- Carries the motor of an underwater thruster on the thruster's body, in line with the shaft, and keeps the shaft's bearings in place.
- Datum: the body's rear face, forward positive.
- Body: M20 x 1 thread, 7 mm deep from the datum; beyond it, from 8.5 mm, the 16 mm bore in which both bearings slide.
- Rear bearing: 688 (8 x 16 x 5), its rear face at 18 mm. Its inner ring, up to 10.6 mm across, turns; 0.1 mm of end play is wanted.
- Motor: 35 mm across, 0.34 kg, with a centring boss of 13 x 2 mm and three M2.5 threads on a 13 mm radius. Its face lies at -3 mm. It runs both ways, with up to 0.16 N m.
- A coupling of 12.7 mm diameter turns between 1 and 17.3 mm.
- Thrust and water pressure push the bearing back with 20 N.
- All inside a dry tube of 36.5 mm bore; 48 a year.

One piece does both jobs, because motor and bearings must share an axis. A thread alone centres poorly, so a nose of 15.96 mm runs on into the bearings' own 16 mm bore and does the centring; the M20 x 1 thread only pulls the 3 mm flange against the body. Medium threadlocker on that thread keeps the reversing motor from unscrewing it.

The nose ends 17.9 mm from the body's face and so leaves the 0.1 mm of play. Its bore is 14 mm, which clears the coupling by 0.65 mm all round and keeps the nose off the inner ring. It touches the outer ring only, and passes the 20 N through the thread to the body.

Behind, a 13.03 mm bore takes the motor's boss. Three countersunk screws go in from the front, their heads flush, since the flange has to lie flat on the body.

Thread, nose and motor bore are turned in one chucking, so they run true to each other. Aluminium is light and needs no coating in a dry tube.

The model, in FreeCAD:

```python
"""Motor adapter. Its nose is a pilot in the bearings' bore, and retains the outer ring only.

The piece is built from the motor's face at z = 0, which lies 3 mm behind the body's rear face; z points forward.
MOTOR_Z and INNER_BEARING_Z count from a plane 26 mm (SPIGOT_L) forward of the body's rear face.
"""

import math

import FreeCAD as App
import Part
from FreeCAD import Vector

CLEAR = {2: 2.4, 2.5: 2.9, 3: 3.4, 4: 4.5, 6: 6.6}
SINK = 2.24  # ISO 10642 head, in diameters
FLOAT = 0.1
B688 = (8, 16, 5, 10.6)
SPIGOT_L = 26
ADAPTER_D = 35
ADAPTER_T = 3
ADAPTER_THREAD = 20
ADAPTER_THREAD_END = 5.5
ADAPTER_BORE = 14
MOTOR_BOSS = 13
MOTOR_BOLT_R = 13
MOTOR_Z = -SPIGOT_L - ADAPTER_T
INNER_BEARING_Z = -8


def section(*corners):
    """Half section of a round piece, from (diameter, z) corners."""
    points = [Vector(d / 2, 0, z) for d, z in corners]
    return Part.Face(Part.makePolygon(points + points[:1]))


def drilled(d, depth):
    return Part.makeCylinder(d / 2, depth + 0.5, Vector(0, 0, -depth))


def countersunk(d, depth):
    height = (SINK - 1) * d / 2 + 0.5
    head = Part.makeCone(d / 2, SINK * d / 2 + 0.5, height, Vector(0, 0, 0.5 - height))
    return drilled(CLEAR[d], depth).fuse(head)


def circle_of(r, z, count):
    angles = [math.radians(k * 360 / count) for k in range(count)]
    return [Vector(r * math.cos(a), r * math.sin(a), z) for a in angles]


nose, end, neck = INNER_BEARING_Z - FLOAT - MOTOR_Z, ADAPTER_T + ADAPTER_THREAD_END, ADAPTER_THREAD - 1.5
bore, pilot = MOTOR_BOSS + 0.03, B688[1] - 0.04
adapter = section((bore + 0.6, 0), (ADAPTER_D - 1, 0), (ADAPTER_D, 0.5), (ADAPTER_D, ADAPTER_T), (neck, ADAPTER_T), (neck, ADAPTER_T + 1.5), (ADAPTER_THREAD, ADAPTER_T + 1.5),
                  (ADAPTER_THREAD, end - 0.7), (neck, end), (pilot, end), (pilot, nose - 0.6), (pilot - 0.4, nose), (ADAPTER_BORE, nose), (ADAPTER_BORE, ADAPTER_T), (bore, ADAPTER_T - 0.5), (bore, 0.3))
adapter = adapter.revolve(Vector(0, 0, 0), Vector(0, 0, 1), 360)
screw = countersunk(2.5, ADAPTER_T)
for place in circle_of(MOTOR_BOLT_R, ADAPTER_T, 3):
    adapter = adapter.cut(screw.translated(place))

result = adapter
Part.show(result)
```
